Four of these carry and move the two feet of a 54 g walking toy, so 400,000 are made a year. Each turns on a fixed pin with a 4.8 mm journal, 5.5 mm long from the pin's collar (zero) to its barbs; the pin's head is 5.6 mm across the barbs and ends at 7.3 mm. A 13-tooth pinion of module 1, 20 degrees, drives it from 14 mm away, with teeth from 0.65 to 4.15 mm, and must be kept from sliding outward. The ratio is 15 to 13. The foot hangs on a second pin, 6.5 mm off the axis, whose sprung 5.08 mm peg is 5 mm long with a small bead, and whose collar seats at 12.45 mm; the foot's middle lies at 18 mm. A stalled motor gives up to 12 mN m. An arm comes within 10.6 mm of the axis. A child fits the crank by hand and must time it with its twin.

I put gear, disc and foot socket in one acetal moulding. It slides dry on the pin, and it is springy enough to be stripped off a beaded core pin, which leaves a groove for the foot pin's bead.

The 15 teeth lie inboard. Outside them a disc of 17.4 mm overlaps the pinion and holds it in. The hub is 5.2 mm long in a 5.5 mm journal, with a 5 mm bore. The fixed pin's head, sunk 0.5 mm into the disc, stands right beside the foot socket, so I cut a round clearance into the socket's flank.

The socket is a boss 7.6 mm across and 6.6 mm high. It sweeps to 10.3 mm, inside the arm's 10.6. At stall the foot pushes on its pin with 12 / 6.5 = 1.8 N, 5.55 mm beyond the boss's end and 12.15 mm from the disc, so gussets 4.2 mm high brace it on both sides. A tooth stands in line with the boss, and a dimple opposite shows the angle for timing.

CAD program (build123d, mm):

```python
"""Crank. Teeth on the inside, then a disc that carries the offset boss on +X between two gussets.
Z points outward; z = 0 is the inner face of the teeth, 0.65 mm out from the fixed pin's collar."""

import math
from build123d import *

HOLE = 5
PLAY = 0.2
LEAD_IN = 0.3
CORE_DRAFT = 0.6
LAND = 2.8  # the part of the foot pin's seat that stays straight, and grips
PEG_GRIP = 3.8
BEAD, BEAD_RAMP = 0.12, 0.3  # as deep as the groove that an acetal socket strips off its core pin
SOCKET_WALL, SOCKET_DEPTH = 1.2, 5.2
SOCKET_D = HOLE + 2 * SOCKET_WALL
HUB_WIDTH = 5.2  # cranks and feet, so that one snap pin serves both
BARB = 0.3
BARB_LAND = 0.3
PRESSURE_ANGLE = 20
OUTER_MODULE = 1
CRANK_TEETH = 15
OUTER_BACKLASH, OUTER_CREST = 0.12, 0.15
OUTER_ADDENDUM, OUTER_DEDENDUM = 1.15, 1.45  # long teeth keep a contact ratio of 1.2 with the bearings' play and 0.1 of moulding error
THROW = 6.5
DISC_D, DISC_THICKNESS = 17.4, 1.3
CRANK_BOSS_D, CRANK_BOSS_LENGTH = 7.6, 6.6
CRANK_RECESS = 0.5  # the pin's head is sunk in the disc, and the hub stands out behind by as much
CRANK_GROOVE_D, CRANK_MARK_D, CRANK_EDGE = 10, 1.8, 0.3
GUSSET_AT, GUSSET_REACH, GUSSET_TOP, GUSSET_HEIGHT, GUSSET_THICKNESS = 4.2, 6.4, 2.8, 4.2, 1.2
LINE_DEPTH = 0.3


def polar(radius, angle, centre=(0, 0)):
    return centre[0] + radius * math.cos(math.radians(angle)), centre[1] + radius * math.sin(math.radians(angle))


UP = (Align.CENTER, Align.CENTER, Align.MIN)
DOWN = (Align.CENTER, Align.CENTER, Align.MAX)


def gear_sketch(module, teeth, backlash, shift=0, addendum=1, dedendum=1.25, crest=0):
    """Involute teeth, the first on +X; crest rounds off that much of each tip."""
    pressure, pitch = math.radians(PRESSURE_ANGLE), module * teeth / 2
    base, tip, root = pitch * math.cos(pressure), pitch + module * (addendum + shift), pitch - module * (dedendum - shift)
    start, end = max(base, root), tip - crest

    def flank(radius, angle, side):
        roll = math.acos(min(1, base / radius))
        half = (math.pi / 2 + 2 * shift * math.tan(pressure) - backlash / module) / teeth + math.tan(pressure) - pressure - math.tan(roll) + roll
        return polar(radius, angle + side * math.degrees(half))

    with BuildSketch(mode=Mode.PRIVATE) as gear:
        with BuildLine():
            step = 360 / teeth
            for angle in (k * step for k in range(teeth)):
                for side in (-1, 1):
                    if start > root:
                        Line(flank(root, angle, side), flank(start, angle, side))
                    ThreePointArc(flank(start, angle, side), flank((start + end) / 2, angle, side), flank(end, angle, side))
                ThreePointArc(flank(end, angle, -1), polar(tip, angle), flank(end, angle, 1))
                ThreePointArc(flank(root, angle, 1), polar(root, angle + step / 2), flank(root, angle + step, -1))
        make_face()
    return gear.sketch


def outer_gear_sketch(teeth):
    return gear_sketch(OUTER_MODULE, teeth, OUTER_BACKLASH, 0, OUTER_ADDENDUM, OUTER_DEDENDUM, OUTER_CREST)


def turned(profile):
    """A solid of revolution about Z, from (radius, z) points."""
    with BuildPart(mode=Mode.PRIVATE) as solid:
        with BuildSketch(Plane.XZ):
            Polygon(*profile, align=None)
        revolve(axis=Axis.Z)
    return solid.part


def rise(length):
    return length * math.tan(math.radians(CORE_DRAFT))


def socket(diameter, depth, lead_in=LEAD_IN, drafted=False):
    """The room of a hole that goes down from z = 0, with a lead-in at its mouth."""
    r = diameter / 2
    bore = [(r, LAND - depth), (r + rise(depth - LAND), -lead_in)] if drafted else [(r, -lead_in)]
    return turned([(0, -depth), (r, -depth), *bore, (r + lead_in, 0), (0, 0)])


def beaded_socket(depth, grooved=False):
    """The room of the hole that goes down from z = 0 and takes a beaded peg: it stays wide behind the grip, or is only grooved there."""
    r, crest = HOLE / 2, PEG_GRIP + BEAD_RAMP
    behind = [(r + BEAD, -crest - BARB_LAND - 0.1), (r, -SOCKET_DEPTH), (r, -depth)] if grooved else [(r + BARB, -crest - BEAD_RAMP), (r + BARB, -depth)]
    return turned([(0, 0), (r + LEAD_IN, 0), (r + rise(PEG_GRIP - LAND), -LEAD_IN), (r, LAND - PEG_GRIP), (r, -PEG_GRIP), (r + BEAD, -crest), *behind, (0, -depth)])


toothed = HUB_WIDTH - DISC_THICKNESS
with BuildPart() as crank:
    extrude(outer_gear_sketch(CRANK_TEETH), toothed)
    with BuildSketch():
        Circle(CRANK_GROOVE_D / 2)
        Circle(SOCKET_D / 2, mode=Mode.SUBTRACT)
    extrude(amount=toothed, mode=Mode.SUBTRACT)
    with Locations((0, 0, toothed)):
        Cylinder(DISC_D / 2, DISC_THICKNESS, align=UP)
    fillet(crank.edges().group_by(Axis.Z)[-1], CRANK_EDGE)
    with BuildSketch(Plane.XY.offset(toothed)):
        with Locations((THROW, 0)):
            Circle(CRANK_BOSS_D / 2)
    extrude(amount=DISC_THICKNESS + CRANK_BOSS_LENGTH, taper=CORE_DRAFT)
    fillet(crank.edges().group_by(Axis.Z)[-1], CRANK_EDGE)
    with BuildSketch(Plane.YZ.offset(GUSSET_AT)):
        Polygon((-GUSSET_REACH, HUB_WIDTH), (GUSSET_REACH, HUB_WIDTH), (GUSSET_TOP, HUB_WIDTH + GUSSET_HEIGHT), (-GUSSET_TOP, HUB_WIDTH + GUSSET_HEIGHT), align=None)
    extrude(amount=GUSSET_THICKNESS)
    Cylinder(SOCKET_D / 2, CRANK_RECESS, align=DOWN)
    with BuildSketch(Plane.XY.offset(HUB_WIDTH - CRANK_RECESS)):
        Circle(HOLE / 2 + BARB + PLAY)
    extrude(amount=CRANK_RECESS + CRANK_BOSS_LENGTH, taper=-CORE_DRAFT, mode=Mode.SUBTRACT)  # room for the pin's head
    with Locations((THROW, 0, HUB_WIDTH + CRANK_BOSS_LENGTH)):
        add(beaded_socket(CRANK_BOSS_LENGTH, grooved=True), mode=Mode.SUBTRACT)
    with Locations(Pos(0, 0, -CRANK_RECESS) * Rot(180, 0, 0)):
        add(socket(HOLE, HUB_WIDTH), mode=Mode.SUBTRACT)
    with Locations((-THROW, 0, HUB_WIDTH)):
        Hole(CRANK_MARK_D / 2, LINE_DEPTH)  # opposite the boss, to time the cranks by

result = crank.part
```
